A positioner's chassis has two upright side plates, which need a tie at the front that also carries cables. Measure x rearward from the tilt axis, y from the middle toward the far side, and z from the floor.

- The side plates' inner faces are at y = ±549 mm; each is 15.88 mm thick.
- Each has a slot 12 mm wide and 56 mm high, centred at x = 469, z = 674, to locate the tie.
- Their front edges slope from x = 426 at z = 505 to x = 539 at z = 374. The tie must stay behind them.
- A tilting table needs everything ahead of x = 400 free.
- A cable cleat sits on the rear at y = −57, z = 659, held by one M6 screw.
- A 22 mm conduit passes from front to rear between y = 340 and 520, below z = 480.
- Welding shop, painted; 60 a year.

The tie has to be wide, stiff and easy to place between the side plates. I laser-cut it from 6.35 mm S235 and bend it once. The upper part stands vertical with its front face at x = 466. Below z = 505 a skirt folds back by 41°, parallel to the side plates' sloping edges, so it stays behind them. The fold also stiffens the plate across its 1,098 mm width.

A 44 mm high tab at each end enters the side plate's slot and carries the tie roughly in place. It doesn't set the position: the slot leaves 2.8 mm of play each way fore and aft and, in its round ends, 5 mm up and down. So a jig must hold the front face at x = 466 and the top edge at z = 720 until the tie is welded. The tabs stop 4 mm short of the outer faces, which leaves room for weld in the slots.

The conduit gets a notch in the skirt from y = 300 to the far edge. It starts 30 mm below the fold, so a strip of skirt remains there, and its inner corner is rounded to 20 mm. The cleat's M6 thread is tapped straight into the plate.

The model, in build123d:

```python
"""Front plate. x runs toward the far side from the middle, y up from the floor, and z rearward from the front face, 466 behind the tilt axis."""

from math import cos, radians, sin
from build123d import *

def polar(radius, angle, centre=(0, 0)):
    return (centre[0] + radius * cos(radians(angle)), centre[1] + radius * sin(radians(angle)))


PLATE = 6.35
SIDE_T = 15.88
SIDE_Y = 565
SIDE_IN = SIDE_Y - SIDE_T
FRONT_TOP = 720
FRONT_KNEE = 505
FRONT_ANGLE = 41
FRONT_SKIRT = 160
FRONT_TAB_Z = 674
TAB_H = 44
FRONT_NOTCH_Y, FRONT_NOTCH_DROP = 300, 30
PLATE_BEND_R = 8
CLEAT_FRONT = (-57, 659)
ON_BASE = (Align.CENTER, Align.CENTER, Align.MIN)


def bent_section(plane, middle_line, thickness, radius):
    """Section of a folded plate, from the corners of its middle line."""
    with BuildSketch(plane) as section:
        with BuildLine():
            FilletPolyline(*middle_line, radius=radius + thickness / 2)
        trace(line_width=thickness)
    return section.sketch


knee = (FRONT_KNEE, PLATE / 2)
slope = 180 - FRONT_ANGLE
with BuildPart() as front:
    extrude(bent_section(Plane.YZ, [(FRONT_TOP, PLATE / 2), knee, polar(FRONT_SKIRT, slope, knee)], PLATE, PLATE_BEND_R), SIDE_IN, both=True)
    with Locations((0, FRONT_TAB_Z)):
        Box(2 * SIDE_Y - 8, TAB_H, PLATE, align=ON_BASE)
    skirt = Plane((0, *knee), x_dir=(1, 0, 0), z_dir=(0, *polar(1, slope - 90)))
    with BuildSketch(skirt) as notch:  # the switch conduit passes here
        with Locations((FRONT_NOTCH_Y, -FRONT_NOTCH_DROP)):
            Rectangle(SIDE_IN, FRONT_SKIRT, align=(Align.MIN, Align.MAX))
        fillet(notch.vertices(), 20)
    extrude(amount=PLATE, both=True, mode=Mode.SUBTRACT)
    with Locations(CLEAT_FRONT):
        Hole(3)

result = front.part
```
